This is the front cover of a 2U rack unit with mains inside. It hides the steel front wall, lets in cooling air, and is pulled off by hand without tools.

Datum: wall's front face, at the middle of the 2U height and width. The wall is 1.2 mm thick. It has a window 3.8 wide and 14.6 high at x ±205.2, height 0, and 33.5 mm below the middle a 4.6 mm hole at one side and a slot of 7 x 4.6 at the other, both 205.5 mm out.

Rack ears begin 216 mm from the middle. Neighbouring fronts repeat at 88.9 mm. Two 60 mm fans draw air through the wall at x -100 and 168 and need 7 l/s between them; their screw heads stand 4.5 mm proud. Room air to 30 °C, 2,000 a year.

A mesh, snap hooks and pegs in one piece call for injection moulding. I choose PC-ABS of grade V0, as there is mains behind it.

The bezel is 430 x 87.1 mm, 22 deep, with walls of 2.4. The face is a lattice of diamonds with 1.6 mm ribs, 59% open, and each opening is under 8 mm from tip to tip.

One hook at each side enters its window. Its barb of 0.8 mm must bend in by 0.7 to pass. With a limb 2.5 mm thick and 16 long, the strain is 1.5 x 2.5 x 0.7 / 16² = 1%, which PC-ABS bears again and again. The barb's back slopes at 45 degrees, so a pull frees it.

Two 4 mm pegs locate the bezel. They are 411 mm apart, and 30 K of warmth lengthens that by nearly 0.9 mm; the slot allows 1.5 mm either way.

CAD program (CadQuery, mm):

```python
"""Transformer bezel."""

import math
import cadquery as cq

T = 1.2
U = 44.45
U_GAP = 1.8
BEZEL_D, BEZEL_WALL, RIM_W, FACE_W, FACE_INSET = 22, 2.4, 430, 404, 4
MESH_X, MESH_Y, MESH_RIB = 4.75, 5.1, 1.6  # half pitches of the diamonds
MESH_COLUMNS, MESH_ROWS = 82, {3: 22, 2: 13}
LATCH_X, LATCH_W, LATCH_ROOT, BARB = 207, 14, 14, 0.8
LATCH_DRAFT = 4  # the mould's halves shut on each other along a latch's sides
LATCHES = {3: (-42, 42), 2: (0,)}
PEG_D, PEG_X, PEG_Y = 4, 205.5, {3: -56, 2: -33.5}  # two pegs locate each bezel
GATE_W, GATE_H = 12, 1.5  # a flat under the rim, on which the gate is cut off


def bezel_body(units, wall=0):
    h, rise = units * U - U_GAP, (BEZEL_D - wall) / BEZEL_D
    w = RIM_W - 2.3 * wall
    rim = cq.Sketch().rect(w, h - 2 * wall).vertices().fillet(7 - wall)
    face = (
        cq.Sketch()
        .rect(w - (RIM_W - FACE_W) * rise, h - 2 * wall - 2 * FACE_INSET * rise)
        .vertices()
        .fillet(7 - wall)
    )
    body = (
        cq.Workplane("XY")
        .placeSketch(rim, face.moved(cq.Location(cq.Vector(0, 0, BEZEL_D - wall))))
        .loft()
    )
    if wall:
        body = body.faces(">Z").edges().fillet(wall / 2)  # inside, where the face meets the walls
    return body


LATCH_SECTION = [(-2.8, LATCH_ROOT + 1), (-0.6, LATCH_ROOT + 1), (-0.3, LATCH_ROOT), (0, -T), (BARB, -T - BARB), (-0.4, -5), (-2, -5)]


def latch():
    draft = (
        cq.Workplane("YX", origin=(0, 0, LATCH_ROOT + 1))
        .rect(LATCH_W, 20)
        .extrude(LATCH_ROOT + 7, taper=LATCH_DRAFT)
    )
    return (
        cq.Workplane("XZ")
        .polyline(LATCH_SECTION)
        .close()
        .extrude(LATCH_W / 2, both=True)
        .intersect(draft)
    )


def mesh(units, columns):
    """The diamond openings; those at the rim are halves."""
    rows = MESH_ROWS[units]
    size = 1 - MESH_RIB * math.hypot(MESH_X, MESH_Y) / (2 * MESH_X * MESH_Y)
    wires = []
    for i in range(columns + 1):
        for j in range(i % 2, rows + 1, 2):
            tips = [(a, b) for a, b in ((1, 0), (0, 1), (-1, 0), (0, -1)) if 0 <= i + a <= columns and 0 <= j + b <= rows]
            if len(tips) > 2:
                points = [
                    cq.Vector((i - columns / 2 + a * size) * MESH_X, (j - rows / 2 + b * size) * MESH_Y, BEZEL_D)
                    for a, b in tips
                ]
                wires.append(cq.Wire.makePolygon(points, close=True))
    return (
        cq.Workplane("XY", origin=(0, 0, BEZEL_D))
        .newObject(wires)
        .toPending()
        .extrude(-BEZEL_WALL)
    )


units = 2
height = units * U - U_GAP

outer, inner, hook = bezel_body(units), bezel_body(units, BEZEL_WALL), latch()
room = inner.union(cq.Workplane("XY").box(RIM_W, 3 * U, 12))
pegs = (
    cq.Workplane("XZ")
    .polyline([
        (0, 0),
        (PEG_D / 2 - 1, 0),
        (PEG_D / 2, 3),
        (PEG_D / 2 + 0.25, 3 + BEZEL_D),
        (0, 3 + BEZEL_D),
    ])
    .close()
    .revolve()
    .translate((PEG_X, PEG_Y[units], -6))
    .mirror("YZ", union=True)
    .intersect(room)
)
gate = cq.Workplane("XY", origin=(0, -height / 2, 0)).box(
    GATE_W, height / 2, GATE_H, centered=(True, False, False)
)

part = outer.union(gate).cut(inner).union(pegs)
for y in LATCHES[units]:
    pocket = (
        cq.Workplane("XY", origin=(LATCH_X + 2.5, y, 0))
        .rect(13, LATCH_W + 5)
        .extrude(LATCH_ROOT, taper=1)
    )
    placed = hook.translate((LATCH_X, y, 0))
    part = part.cut(pocket).cut(pocket.mirror("YZ"))
    part = part.union(placed).union(placed.mirror("YZ"))

result = part.cut(mesh(units, MESH_COLUMNS), clean=False)
```
